Design the part that fastens a locking post to the face of a robot coupling and shields the post's balls while no tool is on. Heights are from that aluminium face. The post comes up through a 43 mm hole and has an M42 x 1.5 thread from 1.5 to 8.5 mm; a flange below the face takes the tool's pull, so this part only keeps the post seated. The 11 mm balls sit at 18 mm and can reach 22.2 mm from the axis. With the air off, a sprung piston under the post keeps them out; once it is taken out from below, they can be pushed in, and a pin spanner can hold the post by its flange. The tool brings down a 70 mm socket, 26 mm deep, with a ring inside it, 48.9 mm across, that ends 10 mm above the face. Spatter and water are normal. A fitter must be able to remove the part with a hand tool. Yearly need: 600.

Nut and shield can be one piece, because both surround the post. I turn it from 303 stainless, which resists the water without plating.

The thread fills the lowest 9 mm and uses all 7 mm of the post's thread. Its top stops 1 mm short of the tool's ring. Above it the bore opens to 50 mm, which clears the ring by about 0.5 mm and the balls by nearly 3 mm. The wall rises to 24 mm, just past the top of the balls at 23.5 mm, and still leaves 2 mm in the socket.

The outside is 56 mm, for a 3 mm wall. A flange of 64 x 2 mm spreads the tightening force on the aluminium. Four 4 mm holes, 5 mm up and 4 mm deep, take a pin spanner and stop short of the thread. The thread's bore is 40.4 mm, or 20.2 mm from the axis, so it can't pass the balls while they are held out. The fitter therefore takes out the piston first, holds the post from below, and pushes the balls in as the part comes off.

The model, in CadQuery:

```python
"""Collar. The ring nut that keeps the post seated and shields its balls; the post's own flange, below the face, takes the tool's pull."""

import math
import cadquery as cq

M42_FINE_D = 42
JIG_POINT = 118  # of the drills used in jigs
LEAD = 0.5  # lead-in at the mouths of bores
COLLAR_D, COLLAR_BORE, COLLAR_H, COLLAR_FLOOR, COLLAR_FLANGE_D, COLLAR_FLANGE_T = 56, 50, 24, 9, 64, 2
SPANNER_HOLE_D, SPANNER_HOLE_Z, SPANNER_HOLE_DEPTH, SPANNER_ANGLES = 4, 5, 4, (0, 90, 180, 270)


def point_length(d, angle):
    return d / 2 / math.tan(math.radians(angle / 2))


def collar_profile(thread_d=M42_FINE_D):
    r, flange = COLLAR_D / 2, COLLAR_FLANGE_D / 2
    return [
        (r - LEAD, COLLAR_H), (r, COLLAR_H - LEAD), (r, COLLAR_FLANGE_T),
        (flange - LEAD, COLLAR_FLANGE_T), (flange, COLLAR_FLANGE_T - LEAD), (flange, 0),
        (thread_d / 2, 0), (thread_d / 2, COLLAR_FLOOR), (COLLAR_BORE / 2, COLLAR_FLOOR),
        (COLLAR_BORE / 2, COLLAR_H - LEAD), (COLLAR_BORE / 2 + LEAD, COLLAR_H),
    ]


collar = cq.Workplane("XZ").polyline(collar_profile()).close().revolve(360, (0, 0), (0, 1))

spanner_hole = (
    cq.Workplane("XZ", origin=(COLLAR_D / 2, 0, SPANNER_HOLE_Z))
    .polyline([
        (0, 0),
        (0, SPANNER_HOLE_D / 2),
        (-SPANNER_HOLE_DEPTH, SPANNER_HOLE_D / 2),
        (-SPANNER_HOLE_DEPTH - point_length(SPANNER_HOLE_D, JIG_POINT), 0),
    ])
    .close()
    .revolve(360, (0, 0), (1, 0))
)
for angle in SPANNER_ANGLES:
    collar = collar.cut(spanner_hole.rotate((0, 0, 0), (0, 0, 1), angle))

result = collar
```
